- Links piston and connecting rod in a 38 mm two-stroke running at 11,500 rpm.
- In the rod: a needle cage 8 x 11 x 10 mm whose rollers run directly on this part.
- In the piston: two 8.00 mm bores, beginning 5.5 mm each side of the centre.
- Two spring clips hold it endways. Their grooves begin 15.1 mm from the centre on each side.
- Peak gas load: 4 kN, from 35 bar on the piston.
- Every gram here adds to the engine's vibration.
- Lubrication is only the oil in the fuel. 60 a year.

The rollers make this part a bearing race, so it is bearing steel, 100Cr6, turned, hardened and ground. The diameter is 7.997 mm: it slides into the piston by hand with little play.

The length is 30 mm, which leaves 0.1 mm to the clip groove at each end. Chamfers of 0.3 mm lead it through the cage.

A 5 mm bore takes the weight from about 12 g to 7 g. What remains is strong enough. Shear is 4,000 / (2 x 30.6 mm²) = 65 MPa. With the load spread over the 10 mm cage and carried at the middle of each piston boss, bending comes to about 15.5 N·m over 42.6 mm³, or 360 MPa. Hardened bearing steel stands several times that.

The model, in CadQuery:

```python
"""Piston pin."""

import cadquery as cq

PIN_D = 8
PIN_HALF = 15
PIN_R = PIN_D / 2 - 0.0015  # h5, as the inner race of the KBK cage: 0.007 of play in the rod's eye, 0.003 or more in the piston


def make_piston_pin():
    return (
        cq.Workplane("XY")
        .circle(PIN_R)
        .extrude(PIN_HALF, both=True)
        .edges("%CIRCLE and (<Z or >Z)")
        .chamfer(0.3)
        .faces(">Z")
        .workplane(origin=(0, 0, PIN_HALF))
        .hole(2 * 2.5)
    )


result = make_piston_pin()
```
